An incubator's water tank has a folded sheet for its floor, rear and top. Its two open sides are closed last, by this part. y is measured back from the cabinet's face, z from the tank's mid-height.

- The folded sheet is 739.4 mm high outside, and reaches from the tank front at y = 2.7 mm to y = 539.9 mm. Its two rear bends have an outside radius of 2.4 mm.
- Inside each side, two upright stays come from the chamber. Their flanges touch this part at y = 170 to 185 and 340 to 355 mm, over z = ±285 mm, and must be joined to it.
- Once the part is on, nobody can reach the inside.
- Water at 37 °C presses outward, with 0.07 bar at the bottom.
- Insulation lies flat against the outside.
- 6,000 a year, two per incubator, preferably the same for left and right.

The inside is closed off, so every joint has to be made from outside. The outline therefore matches the folded sheet, 537.2 x 739.4 mm with 2.4 mm rear corners, and is welded round its edge. Twelve 6 mm holes lie over the stay flanges, at y = 179 and 349 mm, for plug welds.

The plugs are 100 mm apart. Each holds a patch of about 180 x 100 mm, so at most 0.007 x 180 x 100 = 126 N, which is little for a 6 mm weld.

The widest strip runs from the rear row of plugs to the tank's back, 191 mm. In 1.2 mm sheet the water bends it with 0.007 x 191² / (2 x 1.2²) = 89 MPa. Stainless 304 bears that, and does not rust in the warm water.

The part is a flat laser cutting without folds, so the same piece fits on the left and on the right.

The part in CadQuery (millimetres):

```python
"""Jacket side."""

import cadquery as cq

SHEET = 1.2
ROOM_H = 681
ROOM_D = 508
LINER = 1
FRONT_WALL = 1.5
PANEL = SHEET + FRONT_WALL
WATER = 27
ROOM_BACK = PANEL + ROOM_D + LINER
TANK_H = ROOM_H + 2 * (LINER + WATER + SHEET)
TANK_BACK = ROOM_BACK + WATER + SHEET
STAY_Y = (170, 340)
PLUG_D, PLUG_IN, PLUGS = 6, 9, range(-250, 251, 100)  # plug welds along a stay's flange

holes = (
    cq.Workplane("YZ")
    .pushPoints([(y + PLUG_IN, z) for y in STAY_Y for z in PLUGS])
    .circle(PLUG_D / 2)
    .extrude(SHEET, both=True)
)

side = (
    cq.Workplane("YZ", origin=(0, PANEL, 0))
    .rect(TANK_BACK - PANEL, TANK_H, centered=(False, True))
    .extrude(SHEET / 2, both=True)
    .edges("|X and >Y")
    .fillet(2 * SHEET)
    .cut(holes)
)

result = side
```
